The upper plate of a folding propeller's clamp holds the tops of two blade pivots, 36 mm either side of the rotor's axis, each a steel bush whose 8.85 mm spigot stands 2.7 mm above a 12 mm shoulder and is clamped by a screw with a 12 mm washer. At 4,500 rpm each blade pulls outward with 5 kN, half of it on this plate and half on a similar one below. Four screws with 7 mm heads lie on a 36 mm circle about the axis, at 45° to the line of the pivots, and must go in from above with this plate already fitted; it works in rain and spray, and 6,000 are needed a year.

The two blades pull against each other, so the plate is a tension link: 2.5 kN run from one pivot to the other. I cut it as a dog bone, 100 mm long, with 28 mm round ends.

The waist is 18 mm wide, because the heads of the four screws begin 9.2 mm from the centre line and have to pass it. Two 6 mm holes lie in the waist, so the weakest section is 12 x 3 mm: 69 MPa, low for 7075-T6, which matters in a part loaded at every flight. Fillets of 6 mm lead the waist into the ends.

The plate is 3 mm thick, 0.3 mm more than the spigots' height, so that the washers clamp the plate and not the bush. The 9 mm holes fit closely on the spigots. It is laser-cut, deburred and anodised.

The model, in OpenSCAD:

```openscad
// Blade cap.

$fn = 96;

BLADE_PIVOT = 36;
BLADE_HUB = [30, 10];
CAP_PLATE_T = 3;
SPIGOT_HOLE = 9;

eps = 0.01;

module dog_bone(waist) {
    offset(r = -6) offset(delta = 6) {
        square([2 * BLADE_PIVOT, waist], center = true);
        for (x = [-BLADE_PIVOT, BLADE_PIVOT])
            translate([x, 0]) circle(r = BLADE_HUB[0] / 2 - 1);
    }
}

module hole(r) {
    translate([0, 0, -eps]) cylinder(r = r, h = CAP_PLATE_T + 2 * eps);
}

module blade_cap() {
    difference() {
        linear_extrude(CAP_PLATE_T) dog_bone(18);
        for (x = [-9, 9])
            translate([x, 0, 0]) hole(3);
        for (x = [-BLADE_PIVOT, BLADE_PIVOT])
            translate([x, 0, 0]) hole(SPIGOT_HOLE / 2);
    }
}

blade_cap();
```
